A fibre cable is held where it enters a rack box: it lies in a plastic bed, and this part presses it down.
- Two M3 studs, 26 mm apart, stand either side of the cable. Nuts on spring washers of 6.2 mm diameter pull the part down.
- Total squeeze 250 N, taken at the middle.
- Cables are 8 to 14 mm across; the bed has an 8 mm radius.
- The bed's block is 38 x 13.5 mm, with a flat top 1 mm above the bottom of the bed. With no cable in, this part rests on that top.
- The thinnest cable must be gripped before the part touches the block.
- No sharp edge may bear on the sheath.
- Room: 45 mm across the cable, 25 mm along it.
- Dry indoor air. We need 40,000 a year.

It works as a short beam: held at two studs, pushed up in the middle. The moment is 250 x 26/4 = 1,625 N·mm. In S355 steel, 1.5 mm thick and 13.5 mm wide, the stress at the crown is about 330 MPa against a yield of 355. Mild steel would bend for good.

The arch has the bed's 8 mm radius and rises 4 mm over the feet. With the 1 mm bed below, it closes to 5 mm, so an 8 mm cable is gripped with 3 mm in hand.

Two ribs, 0.7 mm high, run over the arch and fade out at its feet. They raise its stiffness by more than half, though not its strength. The arch's cut ends must be deburred to spare the sheath.

At this number it comes from a progressive die: blanked, arched, struck for the ribs, and only then pierced, so that forming doesn't pull the 3.6 mm holes out of place. Yellow zinc protects it.

The model, in FreeCAD:

```python
"""Saddle."""

import math

import FreeCAD as App
import Part
from FreeCAD import Vector

CLAMP_L = 38
CLAMP_W = 13.5
CLAMP_PITCH = 26
CLAMP_HOLE = 3.6
SADDLE_T = 1.5
SADDLE_R = 1
ARCH_R, ARCH_RISE, ARCH_BLEND = 8, 4, 4
RIB_PITCH, RIB_R, RIB_H, RIB_SWEEP = 6, 1.5, 0.7, 5.5
SIDES = (-1, 1)


def saddle_form(lift):
    """All that lies under the saddle's underside (lift 0) or under its top face (lift SADDLE_T)."""
    # the blend's centre, seen from the arch's centre
    blend_z = ARCH_R - ARCH_RISE + ARCH_BLEND
    blend_x = math.sqrt((ARCH_R + ARCH_BLEND) ** 2 - blend_z**2)
    # where the blend meets the arch
    ratio = (ARCH_R + lift) / (ARCH_R + ARCH_BLEND)
    x, z = ratio * blend_x, ARCH_RISE - ARCH_R + ratio * blend_z
    # halfway along the blend
    half = math.atan2(blend_x, blend_z) / 2
    mid_x = blend_x - (ARCH_BLEND - lift) * math.sin(half)
    mid_z = ARCH_BLEND - (ARCH_BLEND - lift) * math.cos(half)

    y = -CLAMP_W
    bottom_left = Vector(-CLAMP_L, y, lift - 2 * ARCH_R)
    top_left = Vector(-CLAMP_L, y, lift)
    blend_left = Vector(-blend_x, y, lift)
    arch_left = Vector(-x, y, z)
    arch_right = Vector(x, y, z)
    blend_right = Vector(blend_x, y, lift)
    top_right = Vector(CLAMP_L, y, lift)
    bottom_right = Vector(CLAMP_L, y, lift - 2 * ARCH_R)
    profile = Part.Wire(
        [
            Part.LineSegment(bottom_left, top_left).toShape(),
            Part.LineSegment(top_left, blend_left).toShape(),
            Part.Arc(blend_left, Vector(-mid_x, y, mid_z), arch_left).toShape(),
            Part.Arc(arch_left, Vector(0, y, ARCH_RISE + lift), arch_right).toShape(),
            Part.Arc(arch_right, Vector(mid_x, y, mid_z), blend_right).toShape(),
            Part.LineSegment(blend_right, top_right).toShape(),
            Part.LineSegment(top_right, bottom_right).toShape(),
            Part.LineSegment(bottom_right, bottom_left).toShape(),
        ]
    )
    form = Part.Face(profile).extrude(Vector(0, 2 * CLAMP_W, 0))
    for s in SIDES:
        rib = Part.makeTorus(
            RIB_SWEEP,
            RIB_R + lift,
            Vector(0, s * RIB_PITCH / 2, ARCH_RISE + RIB_H - RIB_R - RIB_SWEEP),
            Vector(0, 1, 0),
        )
        form = form.fuse(rib)
    return form


saddle = Part.makeBox(CLAMP_L, CLAMP_W, ARCH_R, Vector(-CLAMP_L / 2, -CLAMP_W / 2, 0))
saddle = saddle.makeFillet(
    SADDLE_R, [e for e in saddle.Edges if e.BoundBox.ZLength > ARCH_R / 2]
)
for s in SIDES:
    hole = Part.makeCylinder(CLAMP_HOLE / 2, ARCH_R, Vector(s * CLAMP_PITCH / 2, 0, 0))
    saddle = saddle.cut(hole)
saddle = saddle.common(saddle_form(SADDLE_T)).cut(saddle_form(0))

result = saddle
Part.show(result)
```
